Design the swinging blade of a slope mower that is hired out and will hit stones.

Two blades hang on a carrier that turns at 3,000 rpm, clockwise from above; allow 10% overspeed. Each swings freely on a steel bush, 22 mm in diameter, 160 mm from the carrier's axis. The gap for the blade is 6.6 mm high, between the carrier above and the bush's head below. The tips must sweep 550 mm.

The cutting edge has to be at the bottom of the blade. Yard staff should get a second edge from the same blade without a grinder, and must not be able to fit it the wrong way up. 600 a year, before spares.

Struck stones blunt an edge or snap a brittle one, so I take 450 HB wear plate, which is used as sold and needs no hardening. At 6 mm it swings in the 6.6 mm gap with 0.6 mm of play.

The blade is a 50 mm wide strip that reaches 114 mm beyond its pivot. The tip's corner then lies 275 mm from the axis, which makes the 550 mm circle.

One long edge is ground from above and the other from below, both at 25°. Turned over, the blade shows the same shape again, with a fresh edge leading at the bottom, so there is no wrong way up.

It weighs about 0.22 kg and pulls 5.5 kN at 3,300 rpm. Beside the 22.3 mm hole, between the bevels, 89 mm² remain: about 62 MPa. The root is rounded to 20 mm at its corners, with 14 mm of metal behind the hole.

The outline is laser-cut, the two bevels are ground, and the blade is then blackened.

CAD program (build123d, mm):

```python
"""Blade."""

import math
from functools import cache
from build123d import *

PLATE = 6  # thickness of the blade
CUT_D = 550
BLADE_PIVOT = 160
BLADE_W = 50
BLADE_BEVEL = 25
BLADE_L = round(math.sqrt(CUT_D ** 2 - BLADE_W ** 2) / 2) - BLADE_PIVOT
BLADE_BUSH_D = 22


def blade_outline():
    with BuildSketch() as outline:
        with Locations((-BLADE_W / 2, 0)):
            Rectangle(BLADE_W / 2 + BLADE_L, BLADE_W, align=(Align.MIN, Align.CENTER))
        fillet(outline.vertices().group_by(Axis.X)[0], BLADE_W / 2 - 5)
        Circle(BLADE_BUSH_D / 2 + 0.15, mode=Mode.SUBTRACT)
    return outline.sketch


@cache
def make_blade():
    """Lies along +X from its pivot; the edge at -Y leads, since the engine turns clockwise seen from above. Turned over, it has the same edge again."""
    half, bevel = BLADE_W / 2, PLATE / math.tan(math.radians(BLADE_BEVEL))
    with BuildPart() as blade:
        extrude(blade_outline(), PLATE)
        with BuildSketch(Plane.YZ):
            Polygon((-half, 0), (bevel - half, PLATE), (-half, PLATE), align=None)
            Polygon((half, PLATE), (half - bevel, 0), (half, 0), align=None)
        extrude(amount=BLADE_L, both=True, mode=Mode.SUBTRACT)
    return blade.part


result = make_blade()
```
